Design the bracket that carries the gearmotor of a roller deck on a pallet vehicle; 60 are needed a year. The datum is the motor axis, where it crosses the rear face of the bracket. The gearmotor hangs on a 136 x 120 mm slide plate on that face, with four M6 screws at 112 mm across and 80 mm up, and moves 5 mm up or down to set its chain. Its 80 mm square body passes forward through the bracket. Below, a 40 mm wide frame beam has its top 129.7 mm under the axis and reaches from 10 mm ahead of the face to 30 mm behind it. Above, the rail that carries the rollers has its underside at 139.5 mm. The rail's upright web faces forward 106 mm behind the datum, and its lower lip runs 30 mm further back. The chain pulls upward with up to 2.3 kN, 28.5 mm behind the face. The pallet bends the rail, yet the chain's centre distance must hold.

If the bracket stood on the beam alone, the rail would sink under a pallet while the motor stayed put, and the chain would go slack. The bracket therefore ties beam and rail together. Its web stands on the beam, and two cheeks fold back from it and rise to the rail. They bear under the lower lip and lap 20 mm up the web, where they are welded. The chain's pull then runs straight up the cheeks.

One piece of 3.04 mm stainless 304, laser cut and bent twice, does this without a joint between web and cheeks. The cheeks stand 150 mm apart inside, 7 mm clear of the slide on each side. The web's window is 86 x 96 mm, so the 80 mm body passes at both ends of its 10 mm travel. Four 8 mm holes take M6 weld nuts on the front. A three-cornered opening in each cheek saves weight.

CAD program (OpenSCAD, mm):

```openscad
// Motor plate. Stands on the castor beam; its two cheeks reach up to the rear roller rail, so that pallet and chain move pinion and roller together.
// The origin is the motor axis at the rear face; y points up and z backward.

$fn = 96;

ROLLER_Z = 514;
DRIVE_CENTRES = 199.5;
RAIL_REAR = -796;
RAIL_LIP = 30;
FRAME_TOP = 454;
MOTOR_PLATE_X = -690;
MOTOR_PLATE_T = 3.04;
MOTOR_Z = ROLLER_Z - DRIVE_CENTRES;
CHEEK_FOOT = 26;
CHEEK_LAP = 20;
CHEEK_HORN = 12;
CHEEK_WINDOW = [[-80, 20], [104, 96], [46, 20]];  // the motor plate's cheeks; y and z of their window
SLIDE = [136, 120];
SLIDE_SCREWS = [112, 80];
SLIDE_TRAVEL = 10;
TUBE = 40;
CASTOR_H = 140;
PAD_T = 4.76;
CASTOR_BEAM_TOP = CASTOR_H + PAD_T + TUBE;
BEND_R = 4;  // inside the bends
eps = 0.1;

foot = CASTOR_BEAM_TOP - MOTOR_Z;
top = SLIDE[1] / 2 + SLIDE_TRAVEL / 2;
half = SLIDE[0] / 2 + 7;
web = MOTOR_PLATE_X - RAIL_REAR;  // the rail's corner
seat = FRAME_TOP - MOTOR_Z;
cheek = [
    [foot, -10], [foot, CHEEK_FOOT],
    [seat - CHEEK_LAP, web + RAIL_LIP], [seat, web + RAIL_LIP],
    [seat, web], [seat + CHEEK_LAP, web],
    [seat + CHEEK_LAP, web - CHEEK_HORN], [seat, web - CHEEK_HORN],
    [top, CHEEK_HORN], [top, -10]
];

module grid(size)
    for (x = [-1, 1], y = [-1, 1])
        translate([x * size[0] / 2, y * size[1] / 2]) children();

module rounded(r)
    offset(r = r) offset(delta = -r) children();

// Rectangle from y = low to y = high, with its two lower corners rounded.
module trough(half_width, low, high, r)
    hull() {
        for (x = [-1, 1])
            translate([x * (half_width - r), low + r]) circle(r);
        translate([-half_width, high - 1]) square([2 * half_width, 1]);
    }

// Section of the bent sheet.
module folded(height, t, r)
    difference() {
        trough(half + t, -t, height, r + t);
        trough(half, 0, height + eps, r);
    }

difference() {
    intersection() {
        rotate([90, 0, 0])
            linear_extrude(2 * (seat + CHEEK_LAP + eps), center = true)
                folded(web + RAIL_LIP + eps, MOTOR_PLATE_T, BEND_R);
        rotate([90, 0, 90])
            linear_extrude(2 * (half + MOTOR_PLATE_T + eps), center = true)
                difference() {
                    polygon(cheek);
                    rounded(6) polygon(CHEEK_WINDOW);
                }
    }
    translate([0, 0, -MOTOR_PLATE_T - eps])
        linear_extrude(MOTOR_PLATE_T + 2 * eps) {
            rounded(6) square([86, 86 + SLIDE_TRAVEL], center = true);  // the gearmotor goes through
            grid(SLIDE_SCREWS) circle(4);
        }
}
```
